On the worm shaft of a press drive, something must keep the worm and one taper bearing 75 mm apart and pass the worm's thrust to the bearing: 6.5 kN steady, 10 kN at peak. The shaft is 35.02 mm there. The worm's end face is flat from 41.6 to 57 mm across, but for a 12 mm wide keyway that reaches 23.3 mm from the axis; the bearing's inner ring from 38 to 51 mm, and all of it turns together at 900 rpm in oil, inside a 72 mm bore. Sixty a year.

A plain sleeve does this: 75 mm long, 35.1 mm bore, 48 mm outside. The bore leaves 0.08 mm on the shaft, so it slides on by hand.

The outside diameter is the real choice. At 48 mm, less a 0.5 mm chamfer, the sleeve meets the worm on a ring from 41.6 to 47 mm, or about 345 mm² without the keyway. The peak of 10 kN is then 29 MPa, which C45 carries without hardening. It also stays within the flat of the bearing ring.

Both ends must be parallel, or they would tilt the bearing ring. The sleeve is turned, bored and faced in one holding, and the second end is faced in soft jaws.

The part in build123d (millimetres):

```python
"""Worm spacer."""

from build123d import *

MAIN_WORM_L = 100
WORM_SHOULDER = 125


def outline(points, plane=Plane.XY):
    """A polygon; a third number rounds that corner, or chamfers it if it is negative."""
    if sum(a[0] * b[1] - b[0] * a[1] for a, b in zip(points, [*points[1:], points[0]])) < 0:
        points = points[::-1]
    with BuildSketch(plane) as sketch:
        Polygon(*[point[:2] for point in points], align=None)
        for u, v, size in [point for point in points if any(point[2:])]:
            (fillet if size > 0 else chamfer)(sketch.vertices().sort_by_distance((u, v, 0))[0], abs(size))
    return sketch.sketch


def half_section(*points):
    """The (radius, z) outline of a turned piece."""
    return outline(list(points), Plane.XZ)


def ring_section(bore, outside, z0, z1, lead_in=0, edge=0):
    return half_section((bore / 2, z0, -lead_in), (outside / 2, z0, -edge), (outside / 2, z1, -edge), (bore / 2, z1, -lead_in))


with BuildPart() as spacer:
    revolve(ring_section(35.1, 48, 0, WORM_SHOULDER - MAIN_WORM_L / 2, 0.5, 0.5))

result = spacer.part
```
